While an operator handles the blade of a microtome, its handwheel must stay locked, and this bolt does that by sliding from the wheel into an 8.5 mm hole in the cabinet's wall. Measured from the wheel's back face, its blind bore is 11 mm wide to a depth of 15 mm, narrows to 10 mm by 16.4 mm and ends at 31 mm, with a slot 6.5 mm wide and 13.5 mm deep through which a 5 mm finger pin reaches the rim; the wall is 1.5 mm thick and stands 3 mm behind the wheel. A 7 x 1.5 mm O-ring must hold the bolt in both positions, the unlocked bolt may not stand out of the wheel, and 15 N on the handle, 78 mm from the axis, puts 18 N sideways on the bolt at 66 mm; 400 a year.

The bolt needs a nose that enters the wall and a shoulder that stops on it. The nose is 7 mm thick and 4 mm long, flush with the wheel's back when the pin rests on the floor of its slot. Pushed 7 mm, the 10.85 mm shoulder meets the wall and the nose stands 2.5 mm beyond the sheet.

The O-ring sits in a 7.4 mm groove. That leaves 1.3 mm for its 1.5 mm section, and the squeeze gives the friction that holds the bolt. Over the whole travel the ring stays in the 10 mm part of the bore.

It also seals that blind bore. Unlocking would press 8 mm of air into 1 mm, about 7 bar over 79 mm², or 55 N. Two 2 mm holes, one along the axis and one across, let the air past.

All diameters are turned from 303 stainless bar, then the holes across are drilled.

The part in OpenSCAD (millimetres):

```openscad
// Lock bolt.

$fn = 96;

BOND = 0.03;
CROSS_PIN = 5;
eps = 0.01;

// Steps of [diameter, end] along z, with both ends chamfered.
module shaft(start, steps, edge = 0.5) {
    ends = concat([start], [for (s = steps) s[1]]);
    line = [for (i = [0 : len(steps) - 1], z = [ends[i], ends[i + 1]]) [steps[i][0] / 2, z]];
    last = len(line) - 1;
    r0 = line[0][0];
    z0 = line[0][1];
    r1 = line[last][0];
    z1 = line[last][1];

    rotate_extrude()
        polygon(concat(
            [[0, z0], [r0 - edge, z0], [r0, z0 + edge]],
            [for (i = [1 : last - 1]) line[i]],
            [[r1, z1 - edge], [r1 - edge, z1], [0, z1]]
        ));
}

// Hole along y, centred on the axis of the bolt.
module cross_hole(z, d, length) {
    translate([0, 0, z])
        rotate([90, 0, 0])
            cylinder(d = d, h = length, center = true);
}

module bolt() {
    difference() {
        shaft(0, [[7, 4], [10.85, 14.7], [9.9, 24], [7.4, 26.15], [9.9, 30]]);

        cross_hole(11, CROSS_PIN + BOND, 11);

        // these two let the air past the O-ring
        translate([0, 0, 30 - 14])
            cylinder(d = 2, h = 14 + eps);
        cross_hole(18, 2, 10);
    }
}

bolt();
```
